Between a right-angle reducer and the bracket that carries it under a gantry's bridge goes this part. The reducer's horizontal output shaft must line up with two others, so its axis has to lie 90 mm from the bracket's vertical seat; the reducer's own face is 65 mm from the axis. Datum is the axis at the reducer's middle, x along it and y up. The reducer's face is 130 mm square, with M8 threads 18 mm deep at x = ±50, y = ±50. The bracket is 21 mm thick, with M12 screw holes at x = ±56, y = ±92 and 8 mm dowels at x = ±82, y = −108. Its seat is 220 mm wide, from y = −140 to 126. Reducer and motor weigh 23 kg, and the peak torque about the shaft is 176 N m. Twenty are needed yearly.

The two distances leave 25 mm, so the plate is ground to 25 mm on both faces; its thickness places the shaft. S235 plate is laser-cut to 200 × 245 mm, which takes in the dowels and stays inside the seat.

The reducer is screwed on first, on the bench. Its M8 heads sink into 9 mm counterbores on the bracket side, so that face still lies flat. The 16 mm left under the heads lets a 30 mm screw reach 14 mm into the reducer. The M12 holes are tapped in the plate, and screws through the bracket get 24 mm of thread, twice their diameter. Over the 184 mm between the rows, 176 N m pulls with under 1 kN.

The dowel holes are reamed together with the bracket, so the reducer returns to the same line after service. The plate is blackened.

The model, in build123d:

```python
"""X reducer plate. x and y are the brief's; z = 0 is the reducer's face, 65 mm from the shaft's axis, and z runs toward the bracket."""

from build123d import *

G25 = 25
CLEAR = {3: 3.4, 4: 4.5, 5: 5.5, 6: 6.6, 8: 9, 10: 11, 12: 13.5, 16: 17.5}  # ISO 273 medium
COUNTERBORE = {8: (15, 9), 10: (18, 11)}  # DIN 974: across, deep
PRESS = 0.02  # a dowel's hole is reamed through both pieces once they are set and screwed tight, and stays so much under size in the piece that keeps it


def grid(xs, ys):
    return [(x, y) for x in xs for y in ys]


def corners(a, b, x=0, y=0):
    return grid((x - a, x + a), (y - b, y + b))


def pair(a, x=0, y=0):
    return [(x - a, y), (x + a, y)]


BEVEL_SCREWS = corners(50, 50)
BRACKET_SCREWS, BRACKET_DOWELS, BEVEL_PLATE = corners(56, 92), pair(82, y=-108), (200, 245)
X = Vector(1, 0, 0)
Z = Vector(0, 0, 1)


def on(origin, normal=Z, along=X):
    """A frame that looks along normal, with its own x along `along`."""
    return Plane(origin, along, normal).location


def top(z):
    return on((0, 0, z))


def holes(points, d, depth=None, face=Location()):
    with Locations(*[face * Pos(*p) for p in points]):
        Hole(d / 2, depth)


def counterbored(points, screw, face):
    with Locations(*[face * Pos(*p) for p in points]):
        CounterBoreHole(CLEAR[screw] / 2, COUNTERBORE[screw][0] / 2, COUNTERBORE[screw][1])


def slab(size, t, radius=0, at=(0, 0)):
    """A rectangular plate on the XY plane."""
    with BuildSketch() as sketch, Locations(at):
        RectangleRounded(*size, radius) if radius else Rectangle(*size)
    extrude(sketch.sketch, t)


with BuildPart() as part:
    slab(BEVEL_PLATE, G25, 6)
    holes(BRACKET_SCREWS, 12)
    holes(BRACKET_DOWELS, 8 - PRESS)
    counterbored(BEVEL_SCREWS, 8, top(G25))

result = part.part
```
